One of these a year closes the rear end of a dart launcher, tying a screw-drive motor to two rails that run forward from it. From the middle of the lower rail's end face, which is 80 mm wide and 20 high with M5 threads at ±10 mm, the screw's axis lies 26 mm up and the upper rail, 20 mm square with one central M5 thread, 80 mm up. The NEMA 23 motor sits behind, with a 38.1 mm pilot and four 5.2 mm holes on a 47.14 mm square, and can pull with 450 N along its axis; in front, two 10 mm rubber buffers need a flat seat at ±27 mm, 33 mm up.

The motor's pull lies between the two rails, so a stiff plate has to bridge them: the lower rail takes 450 × 54 / 80 = 304 N and the upper 146 N. I mill it from 15 mm 6061, 80 mm wide at the foot and tapering to 24 mm at the top. At the motor's bore the bending is about 7.9 N m on 1,570 mm³, or 5 MPa.

The 38.2 mm bore centres the motor, whose screws go into four M5 threads in the plate. The rails' screws come from the same side, the lower two partly under the motor's flange, so they get button heads, 2.75 mm high, sunk 3.5 mm; a cap screw's 5 mm head would hold the motor off the plate. That leaves 3.8 mm between each lower sink and the bore. It is anodised black.

CAD program (CadQuery, mm):

```python
"""Motor block."""

import cadquery as cq

CLEAR = {2.2: 2.4, 2.5: 2.9, 2.9: 3.3, 3: 3.4, 3.5: 3.9, 4: 4.5, 5: 5.5}  # clearance hole by screw size
PROFILE = 20
BED_CELLS = 4
BED_W = 238
BED_HALF = BED_CELLS * PROFILE / 2
BED_UNDER = BED_W - PROFILE / 2
FLIGHT_W = 318
SCREW_W = 264
BLOCK_T, BLOCK_OUTLINE = 15, [(BED_HALF, BED_UNDER), (BED_HALF, 264), (30, 294), (12, FLIGHT_W + PROFILE / 2)]
BLOCK_BORE, BLOCK_SINK_D, BLOCK_SINK, BLOCK_R = 38.2, 10, 3.5, 4
BLOCK_CORES = [(-PROFILE / 2, BED_W), (PROFILE / 2, BED_W), (0, FLIGHT_W)]
STEPPER_HOLES = 47.14


def grid(dx, dy, at=(0, 0)):
    return [(at[0] + i * dx / 2, at[1] + j * dy / 2) for i in (-1, 1) for j in (-1, 1)]


def motor_block():
    """x runs across and y up, from an origin 238 mm below the middle of the lower rail's end face. The motor's side is on top, at z = 0; the rails meet the plate at z = -15."""
    return (
        cq.Workplane("XY")
        .polyline(BLOCK_OUTLINE + [(-x, w) for x, w in BLOCK_OUTLINE[::-1]])
        .close()
        .extrude(-BLOCK_T)
        .edges("|Z")
        .fillet(BLOCK_R)
        .pushPoints([(0, SCREW_W)])
        .hole(BLOCK_BORE)
    )


STEPPER_SCREWS = grid(STEPPER_HOLES, STEPPER_HOLES, (0, SCREW_W))

plate = (
    motor_block()
    .pushPoints(BLOCK_CORES)
    .cboreHole(CLEAR[5], BLOCK_SINK_D, BLOCK_SINK)
    .pushPoints(STEPPER_SCREWS)
    .hole(5)
)

result = plate
```
